A toy car's right front wing swings 18 degrees outward when the car becomes a robot; 150,000 a year. Datum: its pivot, square to the floor. Positions are (outboard, forward), h is height above the floor; mm, shut.

- Pivot: 8 mm post, h 40.5 to 48.3, closed by a cap 13.4 across and 2 thick.
- A bar from inboard, ending at -28.4, rises from forward -8.3 to 1.7, with 6 N at first and 4 N at the end. It works between h 43.3 and 48.6.
- Shut stop: face at forward -6.6, outboard -26 to -22.
- Shutting spring: 5 mm across, from (-24.6, -1.5) on the wing's lever forward to a tab on the door. It pushes the wing shut with up to 3 N.
- The wing must push the door's 4 mm finger from (-2.5, 10.4) to (-0.5, 11.5).
- Cabin edge: (3, 18), (-5.6, 60.2), (-19.2, 60.6), (-32.9, 91.4).
- Wheel: 48 across, from 11 outboard, centre 34 forward, h 26.
- Undertray screws: (-13, 93.8) at h 27; (17.2, 60.6) at h 46.4.
- Two head lamps near (13.4, 72.6) and (5.8, 74.6).
- Mirror: foot at (14.6, 46), h 61; its soft barb, 3 by 2 mm at the neck, snaps through 4.2 mm of plastic.
- Visible, painted bodywork.

Skin, hub and lever are one ABS moulding, because a joint between them would add play at the far end of the wing. The skin is 1.6 mm thick and keeps about 0.7 mm from the cabin. Its edge over the wheel is at h 52.4, 2.4 mm above the tyre.

The hub is 7.6 mm long with an 8.2 mm bore. A collar of 16.4 mm surrounds the sunken cap. A hollow post joins hub and skin.

The lever is 4 mm thick and ends in a round tip 30 mm inboard, which slides on the rising bar as the angle changes. At 6 N it turns the wing with 180 N mm. At the end of its way it has 4 N, or 120 N mm, of which the shutting spring, in a notch in the lever, takes up to 3 x 24 = 72. Its lower edge rests on the stop when shut. A 4.4 mm horn at (-6.7, 7.5) meets the door's finger after a little free travel.

Ribs under the skin are 0.8 mm thick with small root radii, and widen to 0.9 mm at the root. That is 56% of the skin, where 60% is the usual limit. Ribs of 1.2 mm would widen to 1.3 mm, about 80% of the skin, and the painted face would show sink marks along them.

The part in CadQuery (millimetres):

```python
"""Right front wing.

The origin is on the car's middle plane, not at the pivot, and the car stands on its tail: z points forward, y up from the car's floor, and the right side is at -x.
The pivot is at x = -42, z = 180, and h = y + 106. All places below are those of the left wing, which is mirrored at the end.
"""

import math
import cadquery as cq

WALL = 1.6
DRAFT = 1.0
SHUT_OFF = 4  # degrees of lean where the halves of a mould meet along the pull
ROOT_R = 0.7  # in the inside corners of the mouldings, where walls, ribs and bosses meet
WIDE_PLAY = 0.2
LIFT = (-47, 59)
FLOOR = LIFT[0] - LIFT[1]  # y of the plane that is the floor once the car is shut
WING_PIVOT, WING_OPEN = (42, 180), 18
PILOT = 1.8
BOSS = 5.0
LEAD_IN = 0.5
LEVERS = (-61.8, -57.8)
HUB_FACE = -65.4
SHUT_SPRING = (0.4, 5, 24, 40, 17)
SHUT_SPRING_X, SPRING_ROOM, SPRING_NOTCH = 18.2, 0.6, 1.5
WING_TIP, WING_TIP_D, LEVER_EDGE = (12, 175.2), 6, 173.4  # the round tip of a wing's lever, and z of its lower edge
WING_HORN = (35.3, 187.5)
HORN_D = 4.4
PIVOT_D, WING_RING_D, CAP_D, CAP_T = 8, 16.4, 13.4, 2
WING = [(174.6, 0, 67.2, 56, 54), (198, 0, 68, 60, 53.6), (215, 0, 68.6, 60.6, 52.4), (230, 0, 68.8, 59, 50.6), (243, 0.02, 68.4, 55, 47), (257, 0.09, 66.8, 49, 43),
        (271, 0.19, 64.4, 40.6, 38.6), (284, 0.28, 61.4, 34.4, 34.6), (290, 0.32, 58.6, 30.6, 32.6), (291.6, 0.33, 57, 27, 30.4)]
WING_EDGE = [(56, 170), (50, 180), (45.4, 200, 60), (39.4, 226, 60), (37.2, 240.8), (23.4, 241.4), (15.6, 255.8, 30), (9.9, 271.6, 30), (6.2, 281), (5.6, 300)]
WING_SILL = [(52.4, 150), (52.4, 228, 22), (33, 243.1, 8), (25.4, 243.6), (25.4, 262), (11.4, 265.4), (11.4, 310)]  # (height, z)
WING_MOUTH = [(-20, 0), (53.6, 0), (52.6, 19, 3), (46, 25.4, 8), (20, 29, 60), (-20, 29.6)]  # (x, height)
RIM_HEIGHT, HEAD_LAMPS, LAMP_OVAL = 9, [(55.4, 252.6), (47.8, 254.6)], (6.2, 17)
TRAY_SCREWS = [((29, 273.8), 27), ((59.2, 240.6), 46.4)]  # place, and height of the seat
MIRROR_FOOT, MIRROR_SEAT, MIRROR_GRIP = (56.6, 226), 61, 4.2
WING_POST, WING_POST_CORE = (48, 58.4, 175, 184.6), (53.8, 180.6)  # x and z of the hollow post between skin and hub
WING_RIBS = [[(52, 183), (46, 226)], [(57.6, 183), (57.6, 223)]]  # under the skin, from the post; at their roots they stay under 60% of WALL


def point(axis, p, q, h):
    """The place h along an axis, and (p, q) on the two others in the order x, y, z."""
    return cq.Vector(*{"x": (h, p, q), "y": (p, h, q), "z": (p, q, h)}[axis])


def turns(corners, inset=0):
    """For each corner of an outline that is drawn in by inset: its tip, the ways in and out, and the angle between them."""
    flat = [cq.Vector(c[0], c[1], 0) for c in corners]
    hand = math.copysign(1, sum(a.cross(b).z for a, b in zip(flat, flat[1:] + flat[:1])))
    for before, here, after in zip(flat[-1:] + flat, flat, flat[1:] + flat[:1]):
        come, go = (here - before).normalized(), (after - here).normalized()
        yield here + cq.Vector(0, 0, hand).cross(come + go) * (inset / (1 + come.dot(go))), come, go, math.atan2(come.cross(go).z, come.dot(go)) * hand


def outline(corners, axis, h, inset=0):
    """The edges, in order, through corners (p, q) or (p, q, radius), drawn in by inset."""
    place, stops = lambda v: point(axis, v.x, v.y, h), []
    for corner, (tip, come, go, turn) in zip(corners, turns(corners, inset)):
        radius = corner[2] - math.copysign(1, turn) * inset if corner[2:] and corner[2] else 0
        if radius > 0.05:
            leg, bulge = radius * math.tan(abs(turn) / 2), radius / math.cos(turn / 2) - radius
            stops.append([place(v) for v in (tip - come * leg, tip + (go - come).normalized() * bulge, tip + go * leg)])
        else:
            stops.append([place(tip)])
    edges = []
    for a, b in zip(stops, stops[1:] + stops[:1]):
        if len(a) == 3:
            edges.append(cq.Edge.makeThreePointArc(*a))
        if (a[-1] - b[0]).Length > 1e-4:
            edges.append(cq.Edge.makeLine(a[-1], b[0]))
    return edges


def flat_face(edges):
    return cq.Face.makeFromWires(cq.Wire.assembleEdges(edges))


def leaning_side(low, high):
    """The plane between two parallel lines, or the part of a cone between two arcs about one axis."""
    start, end, above = low.startPoint(), low.endPoint(), high.startPoint()
    if low.geomType() == "LINE":
        return cq.Face.makeFromWires(cq.Wire.makePolygon([start, end, high.endPoint(), above], close=True))
    centre = low.arcCenter()
    spoke, last = start - centre, end - centre
    way = spoke.cross(last).normalized()
    top = centre + way * (above - centre).dot(way)
    profile = cq.Face.makeFromWires(cq.Wire.makePolygon([centre, start, above, top], close=True))
    sector = cq.Solid.revolve(profile, math.degrees(spoke.getAngle(last)), centre, centre + way)
    return next(f for f in sector.Faces() if f.geomType() == "CONE")


def prism(corners, axis, a, b, draft=DRAFT, inset=0):
    """An outline extruded along an axis from a to b. It has its size at a, and narrows by the draft."""
    low = outline(corners, axis, a, inset)
    if not draft:
        return cq.Solid.extrudeLinear(flat_face(low), point(axis, 0, 0, b - a))
    high = outline(corners, axis, b, inset + abs(b - a) * math.tan(math.radians(draft)))
    sides = [leaning_side(p, q) for p, q in zip(low, high)]
    return cq.Solid.makeSolid(cq.Shell.makeShell([flat_face(low), flat_face(high), *sides]))


def block(p0, p1, q0, q1, axis, a, b, draft=DRAFT, r=0, inset=0):
    return prism([(p0, q0, r), (p1, q0, r), (p1, q1, r), (p0, q1, r)], axis, a, b, draft, inset)


def post(at, d, axis, a, b, draft=DRAFT / 2):
    """A round boss, pin or hole, d across at a."""
    base, way, high = point(axis, *at, a), point(axis, 0, 0, b - a), abs(b - a)
    if draft:
        return cq.Solid.makeCone(d / 2, d / 2 - high * math.tan(math.radians(draft)), high, base, way)
    return cq.Solid.makeCylinder(d / 2, high, base, way)


def bore(at, d, axis, a, b):
    return post(at, d, axis, a, b, 0)


def pilot(at, axis, a, b):
    """A cored hole for a tapping screw, with its mouth at a."""
    return post(at, PILOT + 0.08, axis, a, b, 0.6)


def ribbed(room, ribs, r=ROOT_R):
    """The room inside a curved shell, less the ribs and bosses that hang from its skin, with a radius at their roots."""
    left = room.cut(*ribs).Solids()[0]
    roof = max((f for f in left.Faces() if f.geomType() == "BSPLINE"), key=lambda f: f.Area())
    return left.fillet(r, [edge for root in roof.innerWires() for edge in root.Edges()])


def band(line, width):
    """The outline of a strip along a line of corners."""
    flat, sides = [cq.Vector(c[0], c[1], 0) for c in line], ([], [])
    ways = [(b - a).normalized() for a, b in zip(flat, flat[1:])]
    for corner, here, come, go in zip(line, flat, ways[:1] + ways, ways + ways[-1:]):
        out = cq.Vector(0, 0, 1).cross(come + go) * (width / 2 / (1 + come.dot(go)))
        turn = math.copysign(width / 2, come.cross(go).z)
        for side, hand in zip(sides, (1, -1)):
            side.append((here.x + hand * out.x, here.y + hand * out.y, corner[2] - hand * turn if corner[2:] else 0))
    return sides[0] + sides[1][::-1]


def even(rows, count=300):
    """Rows at even steps, on curves that pass through the given ones and never overshoot them."""
    steps = [math.hypot(b[0] - a[0], max(abs(v - u) for u, v in zip(a[1:], b[1:]))) for a, b in zip(rows, rows[1:])]
    rates = [[(v - u) / h for u, v in zip(a, b)] for a, b, h in zip(rows, rows[1:], steps)]
    slopes = [rates[0], *([2 * p * q / (p + q) if p * q > 0 else 0 for p, q in zip(a, b)] for a, b in zip(rates, rates[1:])), rates[-1]]
    out = []
    for i in range(count + 1):
        s, k = i * sum(steps) / count, 0
        while k < len(steps) - 1 and s > steps[k]:
            s, k = s - steps[k], k + 1
        t, h = s / steps[k], steps[k]
        out.append([(1 + 2 * t) * (1 - t) ** 2 * a + t * (1 - t) ** 2 * h * p + t * t * (3 - 2 * t) * b + t * t * (t - 1) * h * q
                    for a, b, p, q in zip(rows[k], rows[k + 1], slopes[k], slopes[k + 1])])
    return out


def arch(net):
    """The even cubic B-spline with these control points, drawn through its places at the knots."""
    spans = len(net) - 3
    knots = [0] * 3 + list(range(spans + 1)) + [spans] * 3
    places = []
    for u in range(spans + 1):
        k = min(u, spans - 1) + 3
        d = list(net[k - 3:k + 1])
        for r in (1, 2, 3):
            for j in range(3, r - 1, -1):
                i = j + k - 3
                t = (u - knots[i]) / (knots[i + 4 - r] - knots[i])
                d[j] = d[j - 1] * (1 - t) + d[j] * t
        places.append(d[3])
    ends = [(net[1] - net[0]) * 3, (net[-1] - net[-2]) * 3]
    return cq.Edge.makeSpline(places, tangents=ends, parameters=[float(u) for u in range(spans + 1)], scale=False)


def skin(rows, section, wall=0, first=0, last=0, count=18):
    """A smooth solid through rows; section turns a row into the control points of an arch, which a straight line closes.

    With wall it is the room inside such a shell, and runs out past the rim; with a negative wall, the level of a raised panel.
    first and last shorten it at the ends, or lengthen it if negative.
    """
    fine = even(rows)
    kept = [k for k, r in enumerate(fine) if rows[0][0] + first - 1e-6 <= r[0] <= rows[-1][0] - last + 1e-6]
    wires = []
    for i in range(count + 1):
        k = kept[round(i * (len(kept) - 1) / count)]
        station = fine[k][0] + (min(first, 0) if i == 0 else -min(last, 0) if i == count else 0)
        net, before, after = (section(*r) for r in ([station, *fine[k][1:]], fine[max(k - 5, 0)], fine[min(k + 5, len(fine) - 1)]))
        if wall:
            net = drawn_in(net, [b - a for a, b in zip(before, after)], wall)
        wires.append(cq.Wire.assembleEdges([arch(net), cq.Edge.makeLine(net[-1], net[0])]))
    return cq.Solid.makeLoft(wires)


def drawn_in(net, along, wall):
    """A section's control points moved inward in their plane, further where the surface slopes, so that the wall stays even."""
    normal = sum(((a - net[0]).cross(b - net[0]) for a, b in zip(net, net[1:])), cq.Vector(0, 0, 0)).normalized()
    ways, out = [(b - a).normalized() for a, b in zip(net, net[1:])], []
    for here, run, come, go in zip(net, along, ways[:1] + ways, ways + ways[-1:]):
        inward = normal.cross(come + go) * (1 / (1 + come.dot(go)))
        out.append(here + inward * (wall * min(math.hypot(1, run.dot(inward.normalized()) / run.dot(normal)), 2.2)))
    past, across = 0.6 + abs(wall) / 2, (net[-1] - net[0]).normalized().cross(normal)
    out[0], out[-1] = out[0] - ways[0] * past, out[-1] + ways[-1] * past
    out[-1] = out[-1] + across * (out[0] - out[-1]).dot(across)
    return out


def common(a, *others):
    """What a solid shares with any of the others."""
    return [s for b in others for s in a.intersect(b).Solids()]


def group(*solids):
    """Several solids on one workplane, to be joined or cut together."""
    return cq.Workplane("XY").newObject(list(solids))


def oval(at, d, long, axis, a, b, draft=0):
    """An elliptic pin or hole, d across its first coordinate and long across its second."""
    taper = abs(b - a) * math.tan(math.radians(draft))
    way, along = point(axis, 0, 0, b - a), point(axis, 0, 1, 0)
    return cq.Solid.makeLoft([cq.Wire.makeEllipse(long / 2 - less, d / 2 - less, point(axis, *at, h), way, along) for h, less in ((a, 0), (b, taper))], True)


def stadium(a, b, width):
    """The outline of a bar with round ends about two centres."""
    a, b = cq.Vector(*a, 0), cq.Vector(*b, 0)
    way = (b - a).normalized() * (width / 2)
    return [(p, q, width / 2 - 0.01) for p, q, _ in band([(v.x, v.y) for v in (a - way, b + way)], width)]


def swung(at, pivot, degrees):
    """Where a point goes when it turns about a pivot, from the first coordinate toward the second."""
    p, q, turn = at[0] - pivot[0], at[1] - pivot[1], math.radians(degrees)
    return pivot[0] + p * math.cos(turn) - q * math.sin(turn), pivot[1] + p * math.sin(turn) + q * math.cos(turn)


def wing_open(at, way=1):
    return swung(at, WING_PIVOT, -way * WING_OPEN)


def lever_faces():
    """z of the lower and the upper face of a wing's lever, and of the lower face of a door's tab, when the figure stands."""
    z = wing_open(WING_TIP)[1]
    return z - WING_TIP_D / 2, z + WING_TIP_D / 2, z + WING_TIP_D / 2 + SHUT_SPRING[-1] - 2 * SPRING_NOTCH


def spring_notch():
    """The room for a shutting spring in lever and tab, as they stand open."""
    half, (_, low, high) = SHUT_SPRING[1] / 2 + SPRING_ROOM, lever_faces()
    return [(SHUT_SPRING_X + x, z) for x, z in ((-half, low - SPRING_NOTCH), (half, low - SPRING_NOTCH), (half, high + SPRING_NOTCH), (-half, high + SPRING_NOTCH))]


def pivot_bore(at):
    """The bore of a wing's or door's hub, with a lead-in."""
    return [post(at, PIVOT_D + WIDE_PLAY, "y", LEVERS[1], HUB_FACE, 0.55), post(at, PIVOT_D + WIDE_PLAY + 2 * LEAD_IN, "y", LEVERS[1], LEVERS[1] - LEAD_IN - 0.1, 45)]


def upright(profile):
    """A side view (height, z) of the shut car, as (y, z)."""
    return [(FLOOR + c[0], *c[1:]) for c in profile]


def wing_section(z, sweep, flank, crown, valley):
    side = [(flank, RIM_HEIGHT), (flank - 0.8, 0.62 * crown), (flank - 1.6, crown - 1.5), (flank - 10, crown + 0.8), (flank - 21, crown), (flank - 27, valley + 0.6), (flank - 36, valley),
            (10, valley), (-8, valley), (-14, valley - 6), (-15, RIM_HEIGHT)]
    return [cq.Vector(x, FLOOR + h, z - sweep * (x - 4) - 0.03 * (h - RIM_HEIGHT) * sweep / WING[-1][1]) for x, h in side]


def wing_body(wall=0):
    return skin(WING, wing_section, wall, -1 if wall > 0 else 0, 1.3 * max(wall, 0), 24)


def wing_cuts(gain=0):
    """Wheel arch with the sill, and the mouth over the splitter."""
    return [prism(upright([*WING_SILL, (-20, 310), (-20, WING_SILL[0][1])]), "x", 52.5, 100, 0, -gain), prism([(x, FLOOR + h, *r) for x, h, *r in WING_MOUTH], "z", 262, 320, 0, -gain)]


def wing_gap():
    """What a wing leaves to the cabin."""
    return prism([(WING_EDGE[0][0], 140), *WING_EDGE, (-30, 300), (-30, 140)], "y", FLOOR - 5, 0, -0.6, 0.5)


def wing_flank(gain=0):
    """Under the rear half of that edge the wing's side widens toward the hub: the post leans so, and the parting of the mould with it."""
    return prism([(WING_EDGE[0][0], 140), *WING_EDGE[:5], (90, WING_EDGE[4][1]), (90, 140)], "y", FLOOR + WING[0][3], LEVERS[0], -SHUT_OFF, 0.2 + gain)


def make_left_front_wing():
    """A front wing with the hub that it turns on, the lever that turns it, and the horn that opens the door."""
    (front, back), top = LEVERS, lever_faces()[1]
    lever = [(WING_TIP[0], LEVER_EDGE), (WING_PIVOT[0], LEVER_EDGE), *(wing_open((at, top), -1) for at in (WING_PIVOT[0], wing_open(WING_TIP)[0]))]
    ribs = [*(post(at, BOSS, "y", FLOOR + seat, -40, -0.5) for at, seat in TRAY_SCREWS), *(prism(stadium(*rib, 0.8), "y", FLOOR + WING_SILL[0][0] + 0.1, -40, -0.5) for rib in WING_RIBS)]
    return (
        cq.Workplane(obj=wing_body())
        .union(group(oval(MIRROR_FOOT, 14, 9.6, "y", FLOOR + 52, FLOOR + MIRROR_SEAT, 5)))
        .cut(group(ribbed(wing_body(WALL), ribs, 0.5)))  # less than ROOT_R, so that the painted skin sinks less
        .cut(group(*wing_cuts()))
        .union(group(*common(wing_body(WALL / 2), block(*WING_POST, "y", front, -40, -0.5), post(MIRROR_FOOT, 7.4, "y", FLOOR + MIRROR_SEAT - MIRROR_GRIP, -40, -0.5))))
        .cut(group(*wing_gap().cut(*common(wing_flank(), block(*WING_POST, "y", front, FLOOR + WING[0][4], -0.5))).Solids()))
        .union(group(post(WING_PIVOT, WING_RING_D, "y", back, HUB_FACE - CAP_T),
                     block(WING_PIVOT[0], WING_POST[1] + 0.05, WING_POST[2] - 0.05, WING_POST[3] + 0.05, "y", back, HUB_FACE, 0.6)))
        .union(group(prism(lever, "y", back, front, 0.55), post(WING_TIP, WING_TIP_D, "y", back, front, 0.55), post(WING_HORN, HORN_D, "y", back, HUB_FACE, 0.55)))
        .cut(group(prism([wing_open(c, -1) for c in spring_notch()], "y", back, front, -0.55)))
        .cut(group(*pivot_bore(WING_PIVOT), bore(WING_PIVOT, CAP_D + 0.4, "y", HUB_FACE - CAP_T, HUB_FACE), post(WING_POST_CORE, 4.4, "y", HUB_FACE, FLOOR + 54, DRAFT),
                   post(WING_HORN, 1.6, "y", HUB_FACE, front, DRAFT)))
        .cut(group(*(pilot(at, "y", FLOOR + seat, FLOOR + seat + 7) for at, seat in TRAY_SCREWS)))
        .cut(group(*(oval(at, *LAMP_OVAL, "y", FLOOR + 30, 0) for at in HEAD_LAMPS),
                   block(*(MIRROR_FOOT[0] + s * 1.6 for s in (-1, 1)), *(MIRROR_FOOT[1] + s * 1.1 for s in (-1, 1)), "y", FLOOR + 50, FLOOR + 62, 0)))
    )


piece = make_left_front_wing()

result = piece.mirror("YZ")
```
